- Front of a box that leads a blower's air into a final filter; it also holds the filter up.
- Datum: outer face of the box's back, on the shelf where it stands, mid-width; x toward the filter, z up.
- Back and side walls: inner faces at x = 1 and y = ±305.5, inside corners R1, tops at z = 769.5. The side walls are cut to suit this part.
- Air enters through the shelf: x 12 to 142, 100 mm wide, centred 165 mm off the middle.
- Filter: 610 x 610 x 120 mm, 6 kg, centre at z 463, rear face at x 69. Its gasket, 602 mm square outside and 578 inside, is squeezed to 4 mm.
- Nozzles swing in front of x = 189; stay behind that.
- Pressure inside is 220 Pa above that outside; no leak may bypass the filter.
- 600 a year; 5 to 35 °C.

The air inlet reaches to x = 142, but the filter's seat must lie at x = 65. So the front is stepped: 160 mm deep at the foot, over the inlet, and 65 mm deep behind the filter.

The step is also the filter's shelf. Its top is at z = 158, the filter's lower edge, and it reaches 31 mm past the middle of the filter's depth, so the filter stands on it without tipping.

Top, seat, step and foot are one sheet with three parallel bends. That keeps every weld off the gasket's track, where a seam could leak. The window is 570 mm square, so its edge stays 4 mm inside the gasket.

I chose 1 mm stainless 304: it welds tight to the box's other sheets and needs no paint that could shed into the air. Laser and brake suit 600 a year. The top's two rear corners are rounded by 1 mm to fit the back's bends.

The part in build123d (millimetres):

```python
"""Pressure box front. The origin is the brief's datum, but x runs the other way: the filter lies toward -x."""

from build123d import *

T = 1
PLENUM_H = 926
HEPA = 610
HEPA_RIM = 20
BOX_W, BOX_D, BOX_FOOT_D = HEPA + 3, 65, 160  # its walls stand close behind the gasket
BOX_H = (PLENUM_H + BOX_W) / 2
LEDGE_H = (PLENUM_H - HEPA) / 2


def folded(points, t, r=None):
    """Section of a folded or spun sheet. The points run along one face, the metal lies to their left; r is the inside radius."""
    face = [Vector(p) for p in points]
    ways = [(b - a).normalized() for a, b in zip(face, face[1:])]
    lefts = [Vector(-w.Y, w.X) for w in ways]
    back = [p + (a + b) * (t / (1 + a.dot(b))) for p, a, b in zip(face, lefts[:1] + lefts, lefts + lefts[-1:])]
    with BuildSketch() as section:
        Polygon(*face, *back[::-1], align=None)
        for k in range(1, len(face) - 1):
            outer, inner = (face[k], back[k]) if ways[k - 1].cross(ways[k]).Z > 0 else (back[k], face[k])
            fillet(section.vertices().sort_by_distance(inner)[0], r or t)
            fillet(section.vertices().sort_by_distance(outer)[0], (r or t) + t)
    return section.sketch


steps = [(-T, BOX_H), (-BOX_D, BOX_H), (-BOX_D, LEDGE_H), (-BOX_FOOT_D, LEDGE_H), (-BOX_FOOT_D, 0)]
with BuildPart() as part:
    extrude(Plane.XZ * folded(steps, T), BOX_W / 2 - T, both=True)
    fillet(part.edges().filter_by(Axis.Z).group_by(Axis.X)[-1], T)
    with BuildSketch(Plane.YZ.offset(-BOX_D)):
        with Locations((0, PLENUM_H / 2)):
            RectangleRounded(HEPA - 2 * HEPA_RIM, HEPA - 2 * HEPA_RIM, 3)
    extrude(amount=T, mode=Mode.SUBTRACT)

result = part.part
```
